- Holds a cube action camera in the canopy of a quadcopter, and damps it.
- Datum: axis of the front cross spacer, x forward along the lens, y up at right angles to it. A second spacer runs parallel at (-38.1, 19.1). Both are 5 mm round and 40 mm long, between side plates 40 mm apart, and can be taken out.
- Camera: 38 x 38 mm across the lens and 36 mm deep, edges rounded to 8 mm along the lens and 3 mm round the front and back, up to 120 g. The lens surround is 20 mm across; the shutter button, 12 mm, is in the middle of the top.
- Flight load 7.1 N in any direction. Crashes are frequent.
- The camera comes out for charging, with hand tools only.
- 300 a year.

I want grip and damping without a clamp, so the holder is a soft TPU band with walls of about 2 mm. Its pocket is 0.3 mm smaller than the camera at each face. The camera sinks 0.8 mm into the walls, whose rims hold it sideways while the sides stay open.

A closed sleeve with a 4.8 mm bore stretches over the front spacer. At the rear a 4 mm hook passes under the second spacer, which then shuts the back wall. The camera goes in through the open lower rear, before the holder is fitted, onto a 14 mm ledge. Lips of 2.5 mm stop it at the front and leave a 33 mm opening for the lens. A 16 mm hole frees the button.

It is moulded in halves that part across the band. Slides form the front and the button hole, and the soft band peels off its core. I estimate 60 N of grip, to be tested; a hard frontal crash can still throw the camera out.

The part in build123d (millimetres):

```python
"""Camera holder."""

from math import atan2, cos, degrees, hypot, radians, sin, tan
from build123d import *

def polar(centre, radius, angle):
    return (centre[0] + radius * cos(radians(angle)), centre[1] + radius * sin(radians(angle)))


EDGE_BREAK = 0.3
DRAFT = 0.5  # faces that grip have none
CAGE_W = 40  # between the side plates
SPACER_D = 5
SLEEVE_BORE = SPACER_D - 0.2  # TPU is stretched 4% over a spacer
NAPE = (-26.5, 35.5)  # the second spacer, in the side plate's own axes
BROW = (16, 38)  # the front spacer, in the same axes; the holder's origin lies on it
ACTION_W, ACTION_D, ACTION_R = 38, 36, 8
ACTION_FRONT_R = 3
ACTION_BACK_R = 3
HOLDER_TILT = 30  # of the lens, upward from the side plate's x
HOLDER_W = CAGE_W - 1
HOLDER_WALL = 2
HOLDER_CROWN_R, HOLDER_DROOP = 220, 0.4
HOLDER_GRIP = 0.3  # the pocket is so much smaller than the camera at each face, and stretches over it
SLEEVE_R = SLEEVE_BORE / 2 + HOLDER_WALL  # a closed sleeve round the brow spacer, from one side plate to the other
HOOK_T, HOOK_LIP = 4, 1  # the hook passes under the nape spacer and ends so far below its middle
HOOK_SUNK = 0.4  # the spacer lies in a groove of the back wall
HOOK = polar((0, 0), hypot(NAPE[0] - BROW[0], NAPE[1] - BROW[1]), degrees(atan2(NAPE[1] - BROW[1], NAPE[0] - BROW[0])) - HOLDER_TILT)
POCKET_D, POCKET_W = ACTION_D - 2 * HOLDER_GRIP, ACTION_W - 2 * HOLDER_GRIP
POCKET_X0, POCKET_Y0 = HOOK[0] + SLEEVE_R - HOOK_SUNK, 4
POCKET_X1, POCKET_Y1 = POCKET_X0 + POCKET_D, POCKET_Y0 + POCKET_W
POCKET = (POCKET_X0 + POCKET_D / 2, POCKET_Y0 + POCKET_W / 2)  # its middle
SEAT_DEPTH = 0.8  # the camera sinks so far into each wall, whose rims hold it sideways
LEDGE_L = 14
SADDLE_L, SADDLE_H = 7, 3  # the ledge rises round the camera's lower edges
FRONT_LIP, LIP_LEAD = 2.5, 0.8  # the front frame stops the camera, which goes in from behind
BUTTON_WINDOW = 16


def outline(rows):
    """A face bounded by lines and arcs, with rounded corners."""
    with BuildSketch() as shape:
        with BuildLine():
            for (x0, y0, _, edge), (x1, y1, _, _) in zip(rows, (*rows[1:], rows[0])):
                if edge:
                    RadiusArc((x0, y0), (x1, y1), edge)
                else:
                    Line((x0, y0), (x1, y1))
        make_face()
        for x, y, corner, _ in rows:
            if corner:
                fillet(shape.vertices().sort_by_distance((x, y, 0))[0], corner)
    face = shape.face()
    return face if face.normal_at().Z > 0 else -face


def camera_pocket():
    """The shape of the action camera, less the grip."""
    with BuildPart() as pocket:
        with BuildSketch(Plane.YZ.offset(POCKET_X0)):
            with Locations((POCKET[1], 0)):
                RectangleRounded(POCKET_W, POCKET_W, ACTION_R - HOLDER_GRIP)
        extrude(amount=POCKET_D)
        fillet(pocket.faces().sort_by(Axis.X)[-1].edges(), ACTION_FRONT_R - HOLDER_GRIP)
        fillet(pocket.faces().sort_by(Axis.X)[0].edges(), ACTION_BACK_R - HOLDER_GRIP)
    return pocket.part


def front_window(length):
    """The opening that the action camera looks through, from inside the front frame to length beyond it."""
    side, face = ACTION_W - 2 * FRONT_LIP, POCKET_X1 + HOLDER_WALL
    stations = ((POCKET_X1 - SEAT_DEPTH, 0), (face - LIP_LEAD, 0), (face, LIP_LEAD), (face + length, LIP_LEAD))
    with BuildPart() as window:
        for x, flare in stations:
            with BuildSketch(Plane.YZ.offset(x)):
                with Locations((POCKET[1], 0)):
                    RectangleRounded(side + 2 * flare, side + 2 * flare, ACTION_R - FRONT_LIP + flare)
        loft(ruled=True)
    return window.part


def button_window(length):
    with BuildPart() as window:
        with BuildSketch(Plane.XZ.offset(SEAT_DEPTH - POCKET_Y1)):
            with Locations((POCKET[0], 0)):
                Circle(BUTTON_WINDOW / 2)
        extrude(amount=-length)
    return window.part


x0, x1, y1 = POCKET_X0 - HOLDER_WALL, POCKET_X1 + HOLDER_WALL, POCKET_Y1 + HOLDER_WALL - HOLDER_DROOP
back, front, floor, top = POCKET_X0 + SEAT_DEPTH, POCKET_X1 - SEAT_DEPTH, POCKET_Y0 + SEAT_DEPTH, POCKET_Y1 - SEAT_DEPTH
hook_x, hook_y, lip_y = HOOK[0] - SLEEVE_R, HOOK[1] - SLEEVE_BORE / 2 - HOOK_T, HOOK[1] - HOOK_LIP
ledge_x, saddle_x, saddle_y = POCKET_X1 - LEDGE_L, front - SADDLE_L, floor + SADDLE_H
band = (
    (x0, y1, 2, HOLDER_CROWN_R), (x1, y1, 1.5, 0), (x1, 0, 1, 0), (0, 1 - SLEEVE_R, 1, 0), (ledge_x, POCKET_Y0 - HOLDER_WALL, 1, 0),
    (ledge_x, floor, 1, 0), (saddle_x, floor, 1, 0), (saddle_x + SADDLE_H, saddle_y, 1, 0), (front, saddle_y, 1, 0),
    (front, top, 0.5, 0), (back, top, 0.5, 0), (back, hook_y, 1, 0), (hook_x, hook_y, 3, 0), (hook_x, lip_y, 1, 0), (x0, lip_y, 0.5, 0),
)
with BuildPart() as holder:
    extrude(outline(band), amount=HOLDER_W / 2)
    draft(holder.faces().filter_by(Plane.XY, reverse=True), Plane.XY, DRAFT)
    chamfer(holder.faces().sort_by(Axis.Z)[-1].edges(), EDGE_BREAK)
    with BuildSketch(Plane.XZ) as sleeve:
        Polygon((0, 0), (SLEEVE_R, 0), (SLEEVE_R - CAGE_W / 2 * tan(radians(DRAFT)), CAGE_W / 2), (0, CAGE_W / 2), align=None)
        chamfer(sleeve.vertices().sort_by_distance((SLEEVE_R, CAGE_W / 2, 0))[0], EDGE_BREAK)
    revolve(axis=Axis.Z)
    with Locations((0, 0, CAGE_W / 2)):
        CounterSinkHole(SLEEVE_BORE / 2, SLEEVE_BORE / 2 + EDGE_BREAK, counter_sink_angle=90)
    with Locations(HOOK):
        Hole(SLEEVE_BORE / 2)
    mirror(about=Plane.XY)
    add([camera_pocket(), front_window(HOLDER_WALL), button_window(3 * HOLDER_WALL)], mode=Mode.SUBTRACT)

result = holder.part
```
